- Squeezes a slit socket onto a 14 mm servo shaft; the joint must carry 8.4 N m. Datum: ring axis, mid-height z = 0.
- Socket: 16.98 mm outside up to z 1 and necked to 16.2 above, so the ring bears only below z 1; four jaws parted by 2.2 mm slits. A collar above at z 5 and a circlip below at z -5.2 keep the ring in place.
- When slack, the ring must not turn on the socket.
- Surrounding bore: 38 mm, fixed. The ring spins inside it at 1,000 rpm.
- Fitters tighten it with a hexagon key through an 8 mm hole that enters from -x at y -11.5, z 0.
- No grease reaches it, and it may stand in damp workshop air.
- Volume: 1,200 a year.

One screw across one slit lets a fitter do the whole job through the access hole. The ring is turned from C45, 33 mm outside and 17 inside, then drilled, tapped, slit 1.5 mm wide, tumbled, blackened and oiled against rust. It is 10 mm high and fits between collar and circlip.

An M4 screw of class 12.9 lies 11.5 mm from the axis, in line with the access hole. At 5 N m it pulls about 5,000 / (0.2 × 4) = 6,250 N. Its head seats 5 mm from the slit's middle, in a pocket open to the outside; the head's corner then turns on a 17.5 mm radius, inside the bore's 19.

Opposite the slit a radial hole of 1.98 mm holds a pressed 2 mm pin. The pin stands in one of the socket's slits, so the screw stays where the key can find it.

CAD program (build123d, mm):

```python
"""Clamp ring. Squeezes the socket onto the motor's shaft. Origin in its middle; the slit faces -y, and the key pin +y."""

from math import radians, tan
from build123d import *

EDGE = 0.4  # chamfer on outside edges
SINK = 0.3  # chamfer at the mouth of a tapped or reamed hole
POINT = 118  # drill point
CLEAR = {3: 3.4, 4: 4.5}  # ISO 273
HEAD_BORE = {3: 6, 4: 7.5}
TIGHT = 0.02  # a dowel is pressed into one of its holes
CLAMP_OFFSET = 11.5
SOCKET_OUT_D = 17
CLAMP_D, CLAMP_W, CLAMP_SEAT, SLIT_W = 33, 10, 5, 1.5
KEY_PIN = 2


def hole_form(d, depth, mouth=0.0, drill=None, beyond=0.0):
    """What a hole takes away, down from z = 0: chamfered mouth, full size to depth, then the drill's own size and point."""
    outline = [(0, 0), (d / 2 + mouth, 0), *([(d / 2, -mouth)] if mouth else []), (d / 2, -depth)]
    if drill:
        end = depth + beyond
        outline += [*([(drill / 2, -depth), (drill / 2, -end)] if beyond else []), (0, -end - drill / 2 / tan(radians(POINT / 2)))]
    else:
        outline.append((0, -depth))
    with BuildPart(mode=Mode.PRIVATE) as form:
        with BuildSketch(Plane.XZ):
            Polygon(*outline, align=None)
        revolve(axis=Axis.Z)
    return form.part


with BuildPart() as ring:
    Cylinder(CLAMP_D / 2, CLAMP_W)
    Hole(SOCKET_OUT_D / 2)
    chamfer(ring.edges().filter_by(GeomType.CIRCLE), EDGE)
    with Locations(Location((-CLAMP_D / 2, -CLAMP_OFFSET, 0), (0, -90, 0))):
        CounterBoreHole(CLEAR[4] / 2, HEAD_BORE[4] / 2, CLAMP_D / 2 - CLAMP_SEAT, CLAMP_D / 2)
        Hole(4 / 2, CLAMP_D)
    with Locations((-CLAMP_SEAT, -CLAMP_OFFSET, 0)):
        Box(CLAMP_D, CLAMP_D, HEAD_BORE[4], align=(Align.MAX, Align.MAX, Align.CENTER), mode=Mode.SUBTRACT)
    Box(SLIT_W, CLAMP_D, CLAMP_W, align=(Align.CENTER, Align.MAX, Align.CENTER), mode=Mode.SUBTRACT)
    with Locations(Location((0, CLAMP_D / 2, 0), (-90, 0, 0))):
        add(hole_form(KEY_PIN - TIGHT, CLAMP_D / 2, SINK), mode=Mode.SUBTRACT)

result = ring.part
```
